A paint needle of 2 mm diameter is lifted by a hollow piston through small nuts on its tail, two to a gun, one behind the other: 3,000 a year. From the needle's tip, the M2 thread runs from 95 to 103 mm. The first nut's front face has to stand at 96 mm and stay there through fast cycling, yet be adjustable. The nuts slide in the piston's 4.2 mm bore, whose floor pushes on that front face, with up to 105 N if the needle has stuck. A spring presses on the rear of the pair. It gives the 14 N we want at 9.3 mm long, and its far end is at 111.3 mm. Clean, greased surroundings, up to 80 °C.

Two nuts tightened against each other hold their place on the thread and can still be reset, so I make one plain nut and use it twice.

The bore decides the width. A usual 4 mm hexagon is 4.6 mm over its corners and wouldn't enter. At 3.5 mm across flats the corners measure 4.04 mm, which leaves 0.08 mm a side, and 0.75 mm of wall remains over the thread at the flats.

The spring decides the length: it should start at 111.3 − 9.3 = 102 mm, so the pair fills 6 mm and each nut is 3 mm long. That gives 7.5 turns of M2. The 105 N pull shears roughly π × 1.6 × 3 × 0.7 = 10.6 mm² of thread, about 10 MPa, which is light work for brass. I turn them from hexagon bar, chamfer the corners at both ends so that either face can lead, and tumble off the burrs.

The model, in CadQuery:

```python
"""Needle nut, along x. Its front face is at x = 0, which is 96 mm from the needle's tip for the first nut and 99 mm for the second."""

from math import cos, radians, tan
import cadquery as cq

M2 = 2
BREAK = 0.2  # broken edge
PLAY = 0.05  # keeps the turned outline clear of the hexagon's corners
NEEDLE_NUT_AF = 3.5
NEEDLE_NUT_L = 3

af = NEEDLE_NUT_AF
length = NEEDLE_NUT_L

# A hexagon whose corners are chamfered at 30 degrees at both ends.
corners, face = af / cos(radians(30)) + PLAY, af - BREAK
slope = (corners - face) / 2 * tan(radians(30))

chamfers = (
    cq.Workplane("XY")
    .polyline([
        (0, 0),
        (0, face / 2),
        (slope, corners / 2),
        (length - slope, corners / 2),
        (length, face / 2),
        (length, 0),
    ])
    .close()
    .revolve(360, (0, 0, 0), (1, 0, 0))
)

result = (
    cq.Workplane("YZ")
    .polygon(6, af / cos(radians(30)))
    .circle(M2 / 2)
    .extrude(length)
    .intersect(chamfers)
)
```
